On each side of the breaker a 48 mm hole is left in the 4 mm side plate, where the boring bar and later a bearing went in. Close it against dust, in a way that lets a fitter open it again without tools and without marking the paint.

Datum is the plate's outer face, on the hole's axis. The shaft is 25 mm across and ends 2 mm inside that face. It turns to and fro by about 35 degrees and must not be touched. Right behind the plate there is a ring with a 50 mm bore, 2.5 mm deep, and then the bearing. Outside, the frame's edge stands 6 mm proud of the plate, and the cap should stay within that. Indoor use, no load. Two per breaker, 2,000 a year.

No tools and no scratches point to a soft plug that snaps in. I mould it in TPE. At 2,000 a year a small mould pays, and the rubbery material lets the bead be pulled out of the mould without slides.

A disc 51 mm across and 1.2 mm thick covers the hole's rim by 1.5 mm all round. Behind it a thin skirt fills the 48 mm hole through the plate. Just past the plate's back it swells to 49 mm. That bead holds the cap, and at 0.5 mm on a radius of 24 mm the skirt only has to give by 2 per cent.

The skirt ends 2 mm behind the plate, clear of the bearing at 2.5 mm, and its bead has 0.5 mm of air in the 50 mm bore. Inside, the skirt is about 45 mm wide and the disc lies flush with the plate's outer face, so the shaft's end keeps its 2 mm.

CAD program (FreeCAD, mm):

```python
"""Shaft cap."""

import FreeCAD as App
import Part
from FreeCAD import Vector

FRAME_T = 4
BORING_HOLE_D = 48


def make_shaft_cap():
    """Its bead snaps in behind the side plate."""
    seat, back = BORING_HOLE_D / 2, -FRAME_T
    profile = [(0, 1.2), (24.5, 1.2), (25.5, 0.5), (25.5, 0), (seat, 0), (seat - 0.1, back), (seat + 0.5, back - 0.4), (seat - 0.5, back - 2), (seat - 1.2, back - 2), (seat - 1.4, 0), (0, 0)]
    points = [Vector(r, 0, z) for r, z in profile]
    face = Part.Face(Part.makePolygon(points + points[:1]))
    cap = face.revolve(Vector(0, 0, 0), Vector(0, 0, 1), 360)

    # The inner root of the skirt, where it meets the disc, is rounded
    root = [e for e in cap.Edges if isinstance(e.Curve, Part.Circle) and abs(e.Curve.Radius - (seat - 1.4)) < 0.01]
    return cap.makeFillet(0.5, root)


result = make_shaft_cap()
Part.show(result)
```
